A glove that moves weak fingers by air needs a distributor on the cuff, over the back of the hand, which shares one supply among four finger valves and passes it on to a fifth; it sees +90 to -60 kPa, and 30,000 are needed a year. From the centre of its underside, the valves' upright axes lie 20.7 mm forward at 9.3 and 27.9 mm to either side, with air passages 8 mm up; each ABS valve has a 10 mm barrel and a 4.6 mm tail that reaches 12 mm back from its axis. Two silicone tubes, 6 x 3.5 mm, leave to the rear at 17 mm left and 18.5 mm right, also 8 mm up, and a flat ABS lid of 64.7 x 28.7 mm closes the top and must stay tight.

The lid sets the difficulty. At 90 kPa the air lifts it with about 0.09 x 1,530 = 138 N, so an edge joint alone would leave a 25 mm span to bulge. Three ribs, each 13 x 2 mm, stand in a row along the middle and tie the lid to the floor; air passes through the gaps between them.

ABS matches lid and valves, so the lid can be welded and the valves cemented. A ridge 0.4 mm high runs along the ledge and the ribs to start the weld. The body is 67 x 31 x 14 mm, with a 2 mm floor and walls of about 2.8 mm.

Each valve's tail enters a 4.7 mm hole, and its barrel rests in a saddle of 5.05 mm radius, which gives the cement area and keeps the valve upright. Two 4.6 mm barbs, 9 mm long, stretch the rear tubes. The injection mould parts at port height, with slides for both rows of ports.

The model, in CadQuery:

```python
"""Manifold."""

from math import radians, sqrt, tan
import cadquery as cq

DRAFT = 0.6
MANIFOLD_W, MANIFOLD_L, MANIFOLD_H, MANIFOLD_WALL, MANIFOLD_R = 67, 31, 14, 2.6, (3.2, 11)
LID_INSET = 1.1
LID_T = 2
MANIFOLD_FLOOR, MANIFOLD_RIB, RIB_PITCH, DIRECTOR = 2, (13, 2), 17, 0.4  # three ribs tie the lid to the floor
PORT_Z, VALVE_PITCH, REAR_PORTS, REAR_BARB_L = 8, 18.6, (-17, 18.5), 9
BARREL_R = 5
SADDLE_W = 7
AIR_D = 2.2
BARB_D = 4.6


def lid_outline(z, inset, narrowing=0):
    w, l = MANIFOLD_W / 2 - inset - narrowing, MANIFOLD_L / 2 - inset - narrowing
    front = max(MANIFOLD_R[0] - inset, 0.6) - narrowing
    rear = MANIFOLD_R[1] - inset - narrowing
    return (
        cq.Workplane("XY", origin=(0, 0, z))
        .moveTo(-w + rear, -l)
        .lineTo(w - rear, -l)
        .tangentArcPoint((w, -l + rear), relative=False)
        .lineTo(w, l - front)
        .tangentArcPoint((w - front, l), relative=False)
        .lineTo(-w + front, l)
        .tangentArcPoint((-w, l - front), relative=False)
        .lineTo(-w, -l + rear)
        .tangentArcPoint((-w + rear, -l), relative=False)
        .close()
        .val()
    )


def lid_block(inset, z0, z1, taper=0):
    """The lid's outline at z0, narrowing towards z1."""
    narrowing = abs(z1 - z0) * tan(radians(taper))
    wires = [lid_outline(z0, inset), lid_outline(z1, inset, narrowing)]
    return cq.Workplane(obj=cq.Solid.makeLoft(wires, True))


def rib_blocks(length, width, z0, z1, taper):
    """Three slots at z0, narrowing towards z1."""
    narrowing = 2 * abs(z1 - z0) * tan(radians(taper))
    rib = (
        cq.Workplane("XY", origin=(0, 0, z0))
        .slot2D(length, width)
        .workplane(offset=z1 - z0)
        .slot2D(length - narrowing, width - narrowing)
        .loft(ruled=True)
        .val()
    )
    return cq.Workplane("XY").rarray(RIB_PITCH, 1, 3, 1).eachpoint(lambda loc: rib.moved(loc))


def turned_y(profile):
    """A solid of revolution about Y, from corners (r, y)."""
    return cq.Workplane("XY").polyline(profile).close().revolve(360, (0, 0, 0), (0, 1, 0))


def cored(d, y0, y1):
    """A bore with draft, d across at y1, where its pin draws out."""
    return turned_y([(0, y0), (d / 2 - abs(y1 - y0) * tan(radians(DRAFT)), y0), (d / 2, y1), (0, y1)])


def barb(start, end, d=BARB_D):
    """A hose barb along Y, with a plain root."""
    return turned_y([(0, start), (d / 2, start), (d / 2, end - 4.5), (d / 2 - 0.25, end - 4.2), (d / 2 - 0.25, end - 3), (d / 2, end - 3), (d / 2 - 0.25, end), (0, end)])


def at_rear(body, x):
    return body.rotate((0, 0, 0), (0, 0, 1), 180).translate((x, -MANIFOLD_L / 2, PORT_Z))


VALVE_X = [(k - 1.5) * VALVE_PITCH for k in range(4)]
LEDGE_Z = MANIFOLD_H - LID_T - DIRECTOR


def manifold_room():
    room = lid_block(MANIFOLD_WALL + 0.2, MANIFOLD_H, MANIFOLD_FLOOR, DRAFT)
    room = room.cut(rib_blocks(*MANIFOLD_RIB, LEDGE_Z, LEDGE_Z - MANIFOLD_H, -DRAFT))
    return room.union(lid_block(LID_INSET, LEDGE_Z, MANIFOLD_H))


def weld_bead(height):
    """Along the ledge and the ribs, standing on z = 0: a ridge with flanks at 45 degrees."""
    middle = (LID_INSET + MANIFOLD_WALL) / 2 + 0.2
    bead = lid_block(middle - height - 0.05, 0, height, 45)
    bead = bead.cut(lid_block(middle + height + 0.05, 0, height, -45))
    return bead.union(rib_blocks(MANIFOLD_RIB[0] - 1, 2 * height + 0.1, 0, height, 45))


def saddle_outline(z, narrowing=0):
    w, l = SADDLE_W / 2 - narrowing, 1.2 - narrowing
    r, centre = BARREL_R + 0.05 + narrowing, BARREL_R + 0.2
    x = sqrt(r**2 - (centre - l) ** 2)
    return (
        cq.Workplane("XY", origin=(0, 0, z))
        .moveTo(-w, -l)
        .lineTo(w, -l)
        .lineTo(w, l)
        .lineTo(x, l)
        .threePointArc((0, centre - r), (-x, l))
        .lineTo(-w, l)
        .close()
        .val()
    )


def saddle():
    narrowing = SADDLE_W / 2 * tan(radians(DRAFT))
    wires = [saddle_outline(-SADDLE_W / 2, narrowing), saddle_outline(0), saddle_outline(SADDLE_W / 2, narrowing)]
    return cq.Workplane(obj=cq.Solid.makeLoft(wires, True))


part = (
    lid_block(0, PORT_Z, MANIFOLD_H, DRAFT)
    .union(lid_block(0, PORT_Z, 0, DRAFT))
    .faces("<Z")
    .edges()
    .fillet(1.5)
)
for x in REAR_PORTS:
    part = part.union(at_rear(barb(-1, REAR_BARB_L), x))
for x in VALVE_X:  # a saddle for each valve's barrel
    part = part.union(saddle().translate((x, MANIFOLD_L / 2, PORT_Z)))
part = part.cut(manifold_room())
part = part.union(weld_bead(DIRECTOR).translate((0, 0, LEDGE_Z)))  # energy director
for x in REAR_PORTS:
    part = part.cut(at_rear(cored(AIR_D + 0.05, -3.5, REAR_BARB_L), x))
part = part.cut(
    cq.Workplane("XZ", origin=(0, MANIFOLD_L / 2 - 3.5, 0))
    .pushPoints([(x, PORT_Z) for x in VALVE_X])
    .circle((BARB_D + 0.1) / 2)
    .extrude(-5.5)
)

result = part
```
